- One of two bearings in each finger joint of a prosthetic hand.
- Datum: inner face of an aluminium lug 1 mm thick, on the pin's axis.
- Lug hole: 4.02 mm, reamed.
- Pin: hardened dowel, 2.5 mm, turning in the part through 90°.
- Inside the lug, a stainless pulley hub 7.45 mm long turns on the same pin, between two lugs 8 mm apart.
- Outside, the face of the next link passes 0.1 mm from the lug. It must not rub on the lug.
- Load: about 57 N across the pin while moving, 220 N in a knock.
- Greased once, open to sweat and dust.
- 400 a year.

With only 1 mm of lug, every bit of bearing length counts. A flange 0.2 mm thick on the inside and an end that stands 0.05 mm proud on the outside bring the bore to 1.25 mm. A knock then gives 220/(2.53 × 1.25) = 70 MPa, which phosphor bronze bears on a hardened pin; balls small enough for this hole would dent.

Both ends also work as thrust faces. The flange, 4.8 mm across, keeps the pulley's hub off the aluminium and leaves it 0.15 mm of end play. The proud end meets the next link before the lug can.

The bush is turned and reamed to 2.53 mm in one holding, so bore and outside run true. Its 4 mm body has 0.02 mm of play for retaining compound. A press fit would close the bore of so thin a wall.

The model, in build123d:

```python
"""Joint bush."""

import math
from functools import cache
from build123d import *

DOWEL_D = 2.5
LINK_GAP = 10.2
TONGUE, TONGUE_SLOT = LINK_GAP - 0.2, 8
JOINT_BORE, BUSH_D, BUSH_FLANGE = DOWEL_D + 0.03, 4, (4.8, 0.2)
BUSH_LENGTH = (TONGUE - TONGUE_SLOT) / 2 + 0.05  # its end stands proud as the thrust face


def outline(corners):
    """A flat face from its corners (u, v) or (u, v, radius)."""
    points, stretches = [Vector(c[0], c[1]) for c in corners], []
    for k, corner in enumerate(corners):
        here = points[k]
        if len(corner) < 3:
            stretches.append([here])
            continue
        back, on = (points[k - 1] - here).normalized(), (points[(k + 1) % len(points)] - here).normalized()
        half = math.acos(back.dot(on)) / 2
        reach, sag = corner[2] / math.tan(half), corner[2] / math.sin(half) - corner[2]
        stretches.append([here + back * reach, here + (back + on).normalized() * sag, here + on * reach])
    edges = []
    for this, following in zip(stretches, stretches[1:] + stretches[:1]):
        if len(this) == 3:
            edges.append(Edge.make_three_point_arc(*this))
        if (following[0] - this[-1]).length > 1e-6:
            edges.append(Edge.make_line(this[-1], following[0]))
    return Face(Wire(edges))


def lathe(profile, mode=Mode.ADD):
    """Revolves a profile of (diameter, z) about z."""
    revolve(Plane.XZ * outline([(d / 2, z) for d, z in profile]), Axis.Z, mode=mode)


def bush_profile(d, length, flange):
    """The outside of a flanged bush, whose shoulder is at z = 0."""
    return [(flange[0], -flange[1]), (flange[0], 0), (d, 0), (d, length - 0.2), (d - 0.4, length)]


def bored(profile, bore):
    with BuildPart() as piece:
        lathe([(bore, profile[0][1]), *profile, (bore, profile[-1][1])])
    return piece.part


JOINT_BUSH = bush_profile(BUSH_D, BUSH_LENGTH, BUSH_FLANGE), JOINT_BORE


@cache
def make_joint_bush():
    return bored(*JOINT_BUSH)


result = make_joint_bush()
```
